Needed: the rear closure of a small motor, 5,000 a year, for indoor use and safe to touch. It carries no bearing.

All sizes in mm, from the end face of the motor tube, outward positive:

- Tube: 104 outside, with four ribs out to radius 58; its mouth is bored 93.9, 3.2 deep.
- Four M4 screws with 9 mm washers pull the part onto the tube, through the ribs at radius 53.3, at 40°, 130°, 220° and 310°. Clamp force: about 1 kN each, 2.4 when hot.
- A shaft turns at 3,000 rpm. Its 12 mm shoulder ends at -0.5; from there an 8 mm stub runs out to 15.5.
- A hand wheel uses the stub from 5.5 outward.

This is a lid with a locating rim, so the shape follows from the tube and the room left for the hand wheel. It is die-cast in A380, tumbled bright, and finished in one set-up: spigot, flange face and holes.

The flange is 4 mm thick, which leaves 1.5 mm before the hand wheel's part of the stub. It swells into an ear at each rib, so every screw pulls straight onto solid tube and the ear isn't bent. The spigot is 93.8 mm across and 3 mm long: it drops into the mouth with 0.1 mm of play and stops short of the bore's floor, so the flange face seats first.

Inside the spigot the web is 3.5 mm, 1 mm clear of the turning shoulder. The stub passes through an 8.5 mm hole. A gap of 0.25 mm all round keeps fingers out, and is enough because the shaft runs in bearings elsewhere.

The lid alone isn't safe to touch, though: 11.5 mm of the stub turns bare outside it at 3,000 rpm, and can catch hair or a sleeve. So the lid has two M3 holes for a fixed guard over the stub, 18 mm to either side of the shaft and tapped through the web in the same set-up. With the guard off, nothing stands in the hand wheel's way.

The guard is a piece of its own, asked of the designer of the machine around the motor: a closed cap in PA6, 12 mm across and 14 mm deep inside, which clears the stub by 2 mm all round and 2.5 mm at its end. Two M3 x 5 screws with a locking patch hold its 2 mm flange. They reach 3 mm into the 3.5 mm web, so they don't come through toward the turning parts. The motor isn't used before the guard is on, and it comes off only for the hand wheel and with the drive switched off.

CAD program (build123d, mm):

```python
"""End shield. The tube's end face, the brief's zero, lies at Z = -128 here, and outward is -Z."""

import math
from build123d import *

STOCK = 0.5
LEAD_IN = 0.5
DRAFT = 1
CORE_DRAFT = 2
FLOOR = 3.5
EDGE_R = 1
SHRINK = 0.1  # the tube is bored this much smaller than the stator it is shrunk onto


def polar(r, angle, about=(0, 0)):
    return about[0] + r * math.cos(math.radians(angle)), about[1] + r * math.sin(math.radians(angle))


EAR_SPREAD = 17
FLANGE_POCKET_R = 44
SPIGOT_L = 3
TUBE_R, TUBE_L = 52, 128
RIB_R = 58
RIB_W = 8.6
RIB_ANGLE = 40
RIB_ANGLES = [RIB_ANGLE + 90 * k for k in range(4)]
TIE_R = 53.3
M4_HOLE_D = 4.5
TIES = [polar(TIE_R, angle) for angle in RIB_ANGLES]
SHIELD_T = 4
SHIELD_BACK = -TUBE_L - SHIELD_T
SHIELD_HOLE_D = 8.5
STUB_GUARD_THREAD = 3  # M3, tapped through the web and drawn at thread size
STUB_GUARD_SCREWS = [(18, 0), (-18, 0)]  # hold the cap over the turning stub
STATOR_D = 94
TUBE_SEAT_D = STATOR_D - SHRINK
SPIGOT_D = TUBE_SEAT_D - 0.1


def lean(height, angle=DRAFT):
    return abs(height) * math.tan(math.radians(angle))


def radial(at=(0, 0), angle=0, frame=Plane.XY):
    """The plane of (radius, height) through a point of a frame."""
    return Plane(frame.location * Pos(*at) * Rot(0, 0, angle) * Rot(90, 0, 0))


def outline(corners, plane=Plane.XY):
    """A closed sketch through corners (u, v) or (u, v, radius)."""
    with BuildSketch(plane) as sketch:
        Polygon(*[corner[:2] for corner in corners], align=None)
        for u, v, *radius in corners:
            if any(radius):
                fillet(sketch.vertices().sort_by_distance((u, v, 0))[0], radius[0])
    return sketch.sketch


def turned(corners, at=(0, 0), frame=Plane.XY, mode=Mode.ADD):
    """Revolves a profile of (radius, height) about the upright through a point."""
    plane = radial(at, 200, frame)
    revolve(outline(corners, plane), Axis(plane.origin, plane.y_dir), mode=mode)


def peg(r, tip, root, at=(0, 0), frame=Plane.XY, mode=Mode.ADD, draft=CORE_DRAFT, corner=0):
    """A cast boss or cored hole of radius r at its tip, growing toward its root."""
    turned([(0, tip), (r, tip, corner), (r + lean(root - tip, draft), root), (0, root)], at, frame, mode)


def eared_disc(plane):
    """The outline of the end shield: the tube's circle, blended into an ear at each rib."""
    with BuildSketch(plane) as disc:
        Circle(TUBE_R)
        with PolarLocations(0, 4, RIB_ANGLE):
            add(outline([polar(TUBE_R - 0.5, -EAR_SPREAD), (RIB_R, -RIB_W / 2, 3), (RIB_R, RIB_W / 2, 3), polar(TUBE_R - 0.5, EAR_SPREAD)]))
        roots = [v for v in disc.vertices() if abs(math.hypot(v.X, v.Y) - TUBE_R) < 0.01 and abs(v.Y) > 1]
        fillet(roots, 15)
    return disc.sketch


def spigot(face, end, frame=Plane.XY):
    """Faces a flange and leaves the pilot for the motor tube, with its lead-in."""
    r, out = SPIGOT_D / 2, math.copysign(LEAD_IN, end - face)
    turned([(r, face), (RIB_R + 2, face), (RIB_R + 2, end), (r - LEAD_IN, end), (r, end - out)], frame=frame, mode=Mode.SUBTRACT)


def shield_casting():
    """The spigot lies inside the tube"""
    inner, web = -TUBE_L + STOCK, SHIELD_BACK + FLOOR
    with BuildPart() as casting:
        extrude(eared_disc(Plane.XY.offset(inner)), SHIELD_BACK - inner, taper=CORE_DRAFT)
        peg(STATOR_D / 2 + STOCK, SPIGOT_L - TUBE_L, web)
        peg(FLANGE_POCKET_R, web, SPIGOT_L - TUBE_L + 1, mode=Mode.SUBTRACT, draft=3, corner=EDGE_R)
    return casting.part


with BuildPart() as shield:
    add(shield_casting())
    spigot(-TUBE_L, SPIGOT_L - TUBE_L)
    with BuildSketch(Plane.XY.offset(SHIELD_BACK)):
        Circle(SHIELD_HOLE_D / 2)
        with Locations(*TIES):
            Circle(M4_HOLE_D / 2)
        with Locations(*STUB_GUARD_SCREWS):
            Circle(STUB_GUARD_THREAD / 2)
    extrude(amount=SHIELD_T, mode=Mode.SUBTRACT)

result = shield.part
```
